Design the hub of a drive wheel for a camera robot that rolls slowly over studio floors.

- Tyre: a bought polyurethane ring, 150 mm outside, 110 mm inside, 50 mm wide. It is bonded on over its full width.
- Axle: 20 mm, with a parallel key 6 mm wide and 36 mm long, round-ended, centred in the wheel's width. It stands 2.4 mm out of the axle.
- Sleeves of 26 mm outside diameter clamp the hub from both sides with up to 9 kN; their faces are 50 mm apart.
- Load: up to 1,100 N on the wheel, and 20 N m of peak torque in both directions.
- The hub must come off the axle for a new tyre.
- Dry, indoors.
- 120 hubs a year, with no money for a pattern or mould.

With no pattern, the hub comes from round bar: 6061-T6, turned to 110 mm diameter and 50 mm width, so the tyre is backed over its whole width but for a 1 mm chamfer at each edge.

The key is what could hurt aluminium. At 20 N m it pushes with 20 / 0.010 = 2,000 N on a flank 2.4 mm high and 30 mm long between its round ends. That is 28 MPa, which 6061-T6 takes in both directions without a steel bush. The keyway is broached right through. A bore of 20.02 mm lets the hub slide off for a new tyre.

Six through holes of 20 mm on a 70 mm circle take out 0.25 kg, a fifth of the solid disc. They leave a 10 mm rim under the tyre and 15 mm between neighbours. I turn the pattern so that the keyway points between two holes, and the metal behind the key stays whole. The middle stays solid and flat for the clamping sleeves.

The model, in FreeCAD:

```python
"""Wheel hub."""

import math
import FreeCAD as App
import Part
from FreeCAD import Vector


def polar(radius, angle):
    return radius * math.cos(math.radians(angle)), radius * math.sin(math.radians(angle))


def ring_of(count, diameter, start=0):
    return [polar(diameter / 2, start + 360 * k / count) for k in range(count)]


WHEEL_W = 50
RIM_D = 110
AXLE_BEARING = (20, 42, 12)
WHEEL_KEY = (6, 6, 36)


def half_section(points):
    """The section of a round piece from (diameter, z) or (diameter, z, chamfer) corners."""
    corners = [Vector(p[0] / 2, 0, p[1]) for p in points]
    path = []
    for k, corner in enumerate(corners):
        if len(points[k]) == 3:
            for other in (corners[k - 1], corners[(k + 1) % len(corners)]):
                path.append(corner + (other - corner).normalize() * points[k][2])
        else:
            path.append(corner)
    return Part.Face(Part.makePolygon(path + [path[0]]))


def holes(places, diameter, z, depth):
    return [Part.makeCylinder(diameter / 2, depth, Vector(x, y, z - depth)) for x, y in places]


def keyway_top(bore, key):
    return bore / 2 + key[1] * 0.4 + 0.3


def keyway(bore, key, z0, z1):
    return Part.makeBox(keyway_top(bore, key), key[0], z1 - z0, Vector(0, -key[0] / 2, z0))


w, bore = WHEEL_W / 2, AXLE_BEARING[0] + 0.02
section = half_section([(bore, -w, 0.5), (RIM_D, -w, 1), (RIM_D, w, 1), (bore, w, 0.5)])
part = section.revolve(Vector(0, 0, 0), Vector(0, 0, 1), 360)
part = part.cut(holes(ring_of(6, 70, 30), 20, w, WHEEL_W))
part = part.cut(keyway(AXLE_BEARING[0], WHEEL_KEY, -w, w))

result = part.removeSplitter()
Part.show(result)
```
